- Where it sits: inside a welded box beam, behind a butt seam that closes the box. Nobody can reach the inside afterwards.
- Job: hold the molten root of that seam.
- The seam joins two flat plates, 12.7 mm thick and 300 mm wide, with a root gap of 1.5 mm. It is welded from outside only.
- The box's two side plates have their inner faces 260.9 mm apart. Nothing else backs the seam in the corners.
- Nearest neighbour inside: a round boss of 146 mm diameter, its axis 102 mm below the plates' inner face and 106 mm along from the seam.
- It stays in the beam for good, and sees the same cyclic stress as the plates.
- 40 a year.

Since the strip stays in and is fused to the root, it has to be the same weldable steel as the plates: S355, laser-cut as a plain rectangle.

It is 260.9 mm long, which fills the box from side plate to side plate and so backs the corners too. The width of 40 mm laps each plate by about 19 mm beyond the 1.5 mm gap, enough to tack it to one plate and still catch the other if the fit-up is a few millimetres out.

At 6.35 mm it is half as thick as the plates, so the root run has metal to melt into. The boss is well clear. There are no holes or bevels; the preparation belongs to the plates.

The model, in CadQuery:

```python
"""Foot strip."""

import cadquery as cq

T6 = 6.35
T10 = 9.53
STRIP_W = 40
STRIP_T = T6
BOOM_SIDE_Y = 140
WEB_T = T10

length = 2 * (BOOM_SIDE_Y - WEB_T)
width = STRIP_W
t = STRIP_T

result = cq.Workplane("XY").box(length, width, t, centered=(True, True, False))
```
